Design the piece that keeps fifteen signal pins in their insulating block. Sizes in mm from the middle of the emitter pins, z up from the circuit board's pads, which it must not touch.

- Pins: y −8.82 at x 0, ±2.86 and ±5.72, each ±0.46; y −7.9 at x −6.18, −3.32, −0.46, 2.4 and 6.18. Their 0.5 bodies hang to z 2.0, must not be pinched, and are stopped at z 0.8. Shafts of 0.25 go on down to the pads.
- Block above: underside at z 5.5, with a key 10x4, corner radius 1.75, centred at y −12.1, reaching down to z 4.8.
- M1.6x5 screws from below at (±3, −12.1), heads 3 in diameter and 1.6 high, go 3.2 into the key and the block above it.
- Room: a slot 14.2 wide, from y −7.3 to −15.35, where its corners have a radius of 2.15. Live copper ends at y −7.15.

Pins must stay insulated at 100 V and up to 125 °C. Quantity: 200 a year.

The pins are each at their own potential, so this is polyimide, milled and drilled dry. It measures 13.9 x 7.9 x 5 mm, which leaves 0.15 mm in the slot and 0.4 mm above the board.

A socket 0.6 mm deep takes the key with 0.02 mm at each side. The key's end seats on its floor, and the rest of the top stays 0.1 mm below the block, so only one pair of faces sets the height.

Socket and bores are cut in one set-up. The bores are 0.6 mm, with 0.1 mm of play round the bodies, twice what the block gives them, so they aren't pinched. At z 0.8 they narrow to 0.4 mm; that flat floor is the stop, and the 0.25 mm shafts pass through the last 0.4 mm. Neighbouring bores keep 0.32 mm of resin between them.

The screw heads sink 2.6 mm into the underside. This leaves 1.8 mm under them, which gives the 5 mm screws their 3.2 mm in the key and block.

The model, in build123d:

```python
"""Gate retainer. z = 0 is its underside, 0.4 above the board's pads."""

from build123d import *

def pair(x, y):
    return [(-x, y), (x, y)]


def spaced(count, pitch):
    return [(n - (count - 1) / 2) * pitch for n in range(count)]


GATE_TIPS = 1.2
PIN_L = 11
REAR_GUIDE_L = 0.8
PAIR_PITCH = 1.43
GROUPS, GATE_PITCH, GATE_ROW_Y = 5, 0.92, -7.9
GATE_X = [x + side for x in spaced(GROUPS, 2 * PAIR_PITCH) for side in spaced(2, GATE_PITCH)]
SENSE_X = GATE_X[:-2:2] + GATE_X[-1:]
GATE_PINS = [(x, GATE_ROW_Y - GATE_PITCH) for x in GATE_X] + [(x, GATE_ROW_Y) for x in SENSE_X]
GUIDE_D = 0.4
GUIDE_MOUTH = 0.05
MOUTH = 0.15
M16_CLEAR = 1.8
M16_CBORE = 3.3
DOWEL_SUNK = 0.2
DOWEL_L = 12
BLOCK_STAND = 4.3
POWER_D = 14.3
BLOCK_GAP = 0.15
GATE_BACK = -POWER_D / 2 - BLOCK_GAP
KEY_W, KEY_D, KEY_R, KEY_H, KEY_Y = 10, 4, 1.75, 0.7, -12.1  # under the block, to line the retainer up both ways
KEY_PLAY, SOCKET_DEPTH = 0.02, 0.6  # the key's end seats on the socket's floor
SOCKET = KEY_W + 2 * KEY_PLAY, KEY_D + 2 * KEY_PLAY, KEY_R + KEY_PLAY
GATE_RETAINER_W, GATE_RETAINER_D, GATE_RETAINER_R, GATE_RETAINER_T = 13.9, 7.9, 2, 5
CLEAR_BORE_D = 0.6  # in the retainer, with a flat floor as the barrel's stop
KEY_SCREWS = pair(3, KEY_Y)
GATE_HEAD_SEAT = 2.6
BASE_T = DOWEL_L + DOWEL_SUNK - BLOCK_STAND  # thickness of the plate that has the slot
POCKET_DEPTH = BASE_T + BLOCK_STAND + GATE_TIPS - PIN_L
FLANGE_T = 7.5
BASE_TOP = FLANGE_T + BASE_T
PAD_Z = FLANGE_T + POCKET_DEPTH
GATE_RETAINER_Z = BASE_TOP - KEY_H + SOCKET_DEPTH - GATE_RETAINER_T
GATE_REAR_GUIDE_L = PAD_Z + REAR_GUIDE_L - GATE_RETAINER_Z


def rounded(size, y=0):
    with BuildSketch() as sketch, Locations((0, y)):
        RectangleRounded(*size)
    return sketch.sketch


def gate_retainer_outline(gap=0):
    """Grown by a gap on all sides but that toward the live copper."""
    with BuildSketch() as sketch:
        with Locations((0, GATE_BACK)):
            Rectangle(GATE_RETAINER_W + 2 * gap, GATE_RETAINER_D + gap, align=(Align.CENTER, Align.MAX))
        fillet(sketch.vertices().group_by(Axis.Y)[0], GATE_RETAINER_R + gap)
    return sketch.sketch


def turned(*profile):
    """A solid of revolution about z, from (diameter, z) corners."""
    ends = [(0, z) for d, z in (profile[-1], profile[0]) if d]
    with BuildPart() as solid:
        with BuildSketch(Plane.XZ):
            Polygon(*[(d / 2, z) for d, z in profile], *ends, align=None)
        revolve(axis=Axis.Z)
    return solid.part


def holes(places, profile):
    """Cuts a hole of this profile at each place."""
    form = turned(*profile)
    with Locations(*places):
        add(form, mode=Mode.SUBTRACT)


def through(d, thickness, mouth=MOUTH, floor=0):
    """Profile of a hole with a chamfered upper mouth."""
    return [(d, floor), (d, thickness - mouth), (d + 2 * mouth, thickness)]


def cap_seat(d, cbore, depth, thickness):
    """Profile of a counterbore in the underside."""
    return [(cbore, 0), (cbore, depth)] + through(d, thickness, floor=depth)


with BuildPart() as retainer:
    extrude(gate_retainer_outline(), GATE_RETAINER_T)
    extrude(Pos(Z=GATE_RETAINER_T) * rounded(SOCKET, KEY_Y), -SOCKET_DEPTH, mode=Mode.SUBTRACT)
    holes(KEY_SCREWS, cap_seat(M16_CLEAR, M16_CBORE, GATE_HEAD_SEAT, GATE_RETAINER_T - SOCKET_DEPTH))
    holes(GATE_PINS, [(GUIDE_D, 0), (GUIDE_D, GATE_REAR_GUIDE_L)] + through(CLEAR_BORE_D, GATE_RETAINER_T, GUIDE_MOUTH, GATE_REAR_GUIDE_L))

result = retainer.part
```
